In a cable reel's level wind, a bronze pawl follows a cross-grooved screw and swivels at each end of the stroke. It drops into its carriage from above, and this part keeps it there.

Heights are from the carriage's top face:
- The carriage has an M20 x 1.5 thread, 9 mm deep, over the pawl's 18 mm bore.
- The pawl's shoulder lies 7.2 mm below the face. Its stem, 11.8 mm in diameter, rises from there to 12 mm above the face.
- The pawl must swivel freely but hardly lift, and its stem needs guiding.
- Two plates, 40 mm apart, flank the spot and rise about 20 mm. The part is to be fitted and removed from above, without dismantling them.
- Outdoor use, dust and wet. 200 a year.

A blind screwed cap does all three jobs: it retains the pawl, guides its stem and keeps dirt out from above. It is turned from 6061 bar, bored and threaded, the hexagon on its head is milled, and it is painted. Bore, thread and the head's seat are masked from the paint, since the stem has only 0.1 mm of room a side. So is the hexagon, since paint could keep the socket off it.

The threaded end stops 7 mm below the carriage's face, 0.2 mm above the pawl's shoulder. The 12 mm bore ends 0.2 mm above the stem. The pawl can therefore turn but can't climb out of its groove. A 2 mm relief between thread and head lets the head seat flat, which sets both gaps without adjustment.

The head is 24 mm across, which leaves 8 mm to each flanking plate, too little for fingers. It is 28 mm tall for that reason: its top stands about 8 mm above the plates' edges at the centre, where it can be gripped and turned.

Finger-tight, though, the cap can work loose as the pawl swivels and the reel is jolted, and each turn lets the pawl rise 1.5 mm. It therefore goes in with medium threadlocker, on the upper turns only, so that none runs down to the pawl. Fingers can't break that loose on a smooth round head, so the top 12 mm of the head is a hexagon 19 mm across flats, for a socket that goes down between the plates. Such a socket is about 27 mm across outside, which leaves some 6 mm to each plate. It tightens the cap, breaks it loose and turns it on until the broken threadlocker no longer drags; fingers do the rest of the turning.

CAD program (OpenSCAD, mm):

```openscad
// Pawl cap. z = 0 is the screw's axis; the carriage's top face is at z = 36.

$fn = 96;
eps = 0.01;

CARRIAGE = [25, -19, 36];
PAWL_CAP = [24, 28];
PAWL_HEX = [19, 12];  // for a socket from above: across flats, height
PAWL_TOP = 48;
PAWL_STEM = 12;

top = CARRIAGE[2];
diameter = PAWL_CAP[0];
high = PAWL_CAP[1];

// the point at a distance from p towards q
function towards(p, q, distance) = p + (q - p) / norm(q - p) * distance;

// [radius, z] of a turned section that is given as [diameter, z] or [diameter, z, chamfer].
function corners(profile) =
    let (n = len(profile), points = [for (p = profile) [p[0] / 2, p[1]]])
    [for (k = [0 : n - 1], q = len(profile[k]) > 2
            ? [points[(k + n - 1) % n], points[(k + 1) % n]]
            : [points[k]])
        len(profile[k]) > 2 ? towards(points[k], q, profile[k][2]) : q];

pawl_cap_profile = [
    [PAWL_STEM, top - 7, 0.3],
    [20, top - 7, 0.9],
    [20, top - 2],
    [17.8, top - 2],
    [17.8, top],
    [diameter, top],
    [diameter, top + high, 2],
    [15, top + high],
    [15, top + high - 2],
    [0, top + high - 2],
    [0, PAWL_TOP + 0.2],
    [PAWL_STEM, PAWL_TOP + 0.2]
];

module hex_cutter() {
    translate([0, 0, top + high - PAWL_HEX[1]])
        linear_extrude(PAWL_HEX[1] + eps)
            difference() {
                circle(diameter);
                circle(PAWL_HEX[0] / 2 / cos(30), $fn = 6);
            }
}

difference() {
    rotate_extrude()
        polygon(corners(pawl_cap_profile));
    hex_cutter();
}
```
